Air fittings screw into the hollow steel frame of a vacuum lifter, whose wall is too thin for a thread. This part gives each fitting its thread.

- The frame wall is 3 mm thick, in a tube with 44 mm clear inside, and has a 28 mm hole for each of these parts. The part's outer face must end flush with the outside of the wall.
- Fittings have a G1/4 male thread 8 mm long. Their hexagons, up to 19 mm across flats, bear on the face.
- A strainer 11.6 mm in diameter and 5.8 mm high sits below the fitting and must be trapped there.
- The joint to the frame must hold -72 kPa. No chips may be left in the frame, since they would reach the valves.
- 900 are needed a year.

Cutting the thread in place would drop chips into the frame, so the boss is finished first and then welded in. It is S235 bar, turned, drilled and tapped in one set-up.

Depth follows from what goes inside. The fitting takes 8 mm and the strainer 5.8 mm, so the core hole is 14 mm deep, with 11 mm of thread. An 8 mm hole carries on through the last 3 mm and leaves a step that holds the strainer. That makes the boss 17 mm long; 14 mm of it stands inside the tube.

The diameter is 27.8 mm, which leaves 0.2 mm of play in the 28 mm hole. A 2 mm chamfer round the outer face takes the weld, which is dressed flush. The flat left is 23.8 mm across, enough for a 19 mm hexagon, which measures 21.9 mm over its corners.

CAD program (CadQuery, mm):

```python
"""Port boss."""

import cadquery as cq

BOSS_HOLE = 28
HOLE_PLAY = 0.2
BOSS_D = BOSS_HOLE - HOLE_PLAY
WELD_CHAMFER = 2
BOSS_LENGTH = 17
PORT_D = 8
G14 = 13.16
G14_CORE = 11.8
G14_TAP = 11
PORT_DEPTH = 14

boss = (
    cq.Workplane("XY")
    .circle(BOSS_D / 2)
    .extrude(-BOSS_LENGTH)
    .faces(">Z")
    .edges()
    .chamfer(WELD_CHAMFER)
    .faces(">Z")
    .workplane()
    .cboreHole(G14_CORE, G14, G14_TAP, PORT_DEPTH)
    .faces(">Z")
    .workplane()
    .hole(PORT_D)
)

result = boss
```
